- Stands in each corner of a drone's electronics box and joins two walls to the deck. Heights are from the deck's top.
- End wall: 1.5 sheet, M3 × 8 screws at 16 and 64.
- Side wall, square to it: 1.5 sheet, M3 × 8 screws at 24 and 56.
- All these screws lie 4 from the other wall's inner face.
- Deck: 3 thick, one M3 × 8 from below, 4 from both walls' inner faces.
- The lid's underside is at 72.5 and must rest on the walls, not on the post.
- The walls come off for service, so the threads are used often.
- Load: about 5 N in a hard landing.
- One kind should suit all four corners; 160 a year.

Screws 4 mm from both walls point to an 8 mm square bar with its holes on the centrelines. It is sawn from 6061 to 72 mm, which leaves 0.5 mm under the lid.

The load of 5 N decides nothing; the threads do. A wall screw passes 1.5 mm of sheet and engages 6.5 mm, over twice its diameter, and its tip stays inside the bar. The deck screw engages 5 mm of an axial hole 8 mm deep.

The two walls' holes cross the bar at right angles. They are 8 mm apart in height, so 5 mm of metal stays between them and no screw meets another.

The wall holes go right through, so the same post serves any corner, and one drilling jig is enough.

The part in FreeCAD (millimetres):

```python
"""Corner post."""

import FreeCAD as App
import Part
from FreeCAD import Vector

POST, POST_H, POST_TAP = 8, 72, 8
END_SCREWS_Z, SIDE_SCREWS_Z = (16, 64), (24, 56)

post = Part.makeBox(POST, POST, POST_H, Vector(-POST / 2, -POST / 2, 0))

holes = [Part.makeCylinder(1.5, POST_TAP)]
for z in END_SCREWS_Z:
    holes.append(Part.makeCylinder(1.5, POST, Vector(0, -POST / 2, z), Vector(0, 1, 0)))
for z in SIDE_SCREWS_Z:
    holes.append(Part.makeCylinder(1.5, POST, Vector(-POST / 2, 0, z), Vector(1, 0, 0)))

result = post.cut(holes)
Part.show(result)
```
